When a vacuum oven has finished drying, air or inert gas flows gently through this line from a hand valve into the chamber.
- It joins two compression fittings for 6 mm tube, each gripping 14 mm of it. Both open to the rear.
- Datum: the tube's stop in the chamber's fitting. The stop in the valve's fitting is 147.5 mm to the left, 292.3 mm forward and 7.5 mm lower.
- A partition stands 116 mm left of the datum. Its only way through is a notch, open to the rear, that starts 26 mm behind the datum; it is 20 mm high and centred 7.5 mm below it.
- The rear panel is 53 mm behind the datum and is fitted after the tube.
- Left of the partition, stay within 12 mm of the valve end's height.
- Inside: 0.67 mbar to 0.2 bar overpressure, solvent vapour. The chamber's end reaches 250 °C.
- Volume: 2,000 a year.

Both fittings open to the rear, so the tube is a hook: a short leg from the chamber, a crossing through the partition's notch and a long leg forward to the valve. Its two ends point the same way, and it slides into both fittings in one push from behind.

The two bends are square and lie in one plane. The 7.5 mm difference in height is taken by tilting the whole hook by 3°, which saves a third bend. About 503 mm of tube goes into it.

The crossing lies 40 mm behind the chamber's stop. With a bend radius of 20 mm, that leaves 20 mm straight, of which the fitting grips 14. The tube's back is then 10 mm clear of the rear panel, and it passes the notch with 5 mm to spare.

It is bright annealed 304 tube, 6 × 1 mm: it stands heat and vapour, and is soft enough for bending and for the ferrules to bite. A bore of 4 mm suits a line that should fill the chamber gently.

The part in build123d (millimetres):

```python
"""Vent tube, as it lies in the oven: x runs from the cabinet's left wall, y from its front, z from the bench.

The brief's datum, the tube's stop in the chamber's fitting, is at (250, 326, 173.5).
"""

from build123d import *

DEPTH = 380
COLUMN_X = 70
FILM = 0.3
VACUUM_Z, VENT_Z = 246, 166
CHAMBER_X = 369
CHAMBER_W = 305
CHAMBER_D = 305
WALL = 2.5
MOUTH_Y = -7
BACK_Y = MOUTH_Y + CHAMBER_D
SHELF_H = 14
SHELVES = 8
SHELF_PITCH = 30
SHELF_TOP_Z = 375.5
SHELF_Z = [SHELF_TOP_Z - k * SHELF_PITCH for k in range(SHELVES)]
OVER_SHELF = [z + (SHELF_PITCH - SHELF_H) / 2 for z in SHELF_Z]  # the middle of the gap over each shelf
SMALL_TUBE = 6
TUBE_WALL = 1
TUBE_R = 20
TUBE_TURN_Y = 366
FITTING_STOP = 10
ELBOW_RISE = 14
ELBOW_STOP = 12
STUB_L = 14
STUB_X, STUB_SEAL_T = 250, 1.5
PROBE_OUT = 14
PROBE_AT = (CHAMBER_X - CHAMBER_W / 2 + PROBE_OUT, OVER_SHELF[4])
STUBS = [*[(STUB_X, OVER_SHELF[k]) for k in (5, 7, 0)], PROBE_AT]  # pump, vent, gauge, probe: no shelf covers them
VALVE_FLAT = 18.5
VALVE_SIDE_Z = -22


def facing(origin, z_dir, x_dir):
    return Plane(origin, x_dir=x_dir, z_dir=z_dir).location


def on_front(x, z, out=0):
    return facing((x, -out, z), (0, -1, 0), (1, 0, 0))


def on_rear(x, z, y=DEPTH):
    return facing((x, y, z), (0, 1, 0), (-1, 0, 0))


def point(place, x=0, y=0, z=0):
    return [round(v, 4) for v in (place * Pos(x, y, z)).position]


VALVES = [on_front(COLUMN_X, z, FILM) for z in (VACUUM_Z, VENT_Z)]
VALVE_SIDE = facing((VALVE_FLAT, 0, VALVE_SIDE_Z), (1, 0, 0), (0, 0, -1))
STUB_ENDS = [on_rear(x, z, BACK_Y + WALL + STUB_L) for x, z in STUBS]
*WALL_FITTINGS, PROBE = (place * Pos(0, 0, STUB_SEAL_T) for place in STUB_ENDS)


def tube(d, *corners):
    with BuildPart() as bent:
        with BuildLine() as centre:
            FilletPolyline(*corners, radius=TUBE_R)
        with BuildSketch(Plane(corners[0], z_dir=Vector(corners[1]) - Vector(corners[0]))):
            Circle(d / 2)
            Circle(d / 2 - TUBE_WALL, mode=Mode.SUBTRACT)
        sweep(path=centre.wire())
    return bent.part


def chamber_run(stub, end):
    """Corners of a tube that leaves a wall stub, crosses through a notch in the partition and runs forward."""
    start = tuple(point(stub, z=FITTING_STOP))
    return [start, (start[0], TUBE_TURN_Y, start[2]), (end[0], TUBE_TURN_Y, end[2]), tuple(end)]


VACUUM_RUN, VENT_RUN = (chamber_run(stub, point(valve * VALVE_SIDE, ELBOW_STOP, 0, ELBOW_RISE)) for stub, valve in zip(WALL_FITTINGS, VALVES))

result = tube(SMALL_TUBE, *VENT_RUN)
```
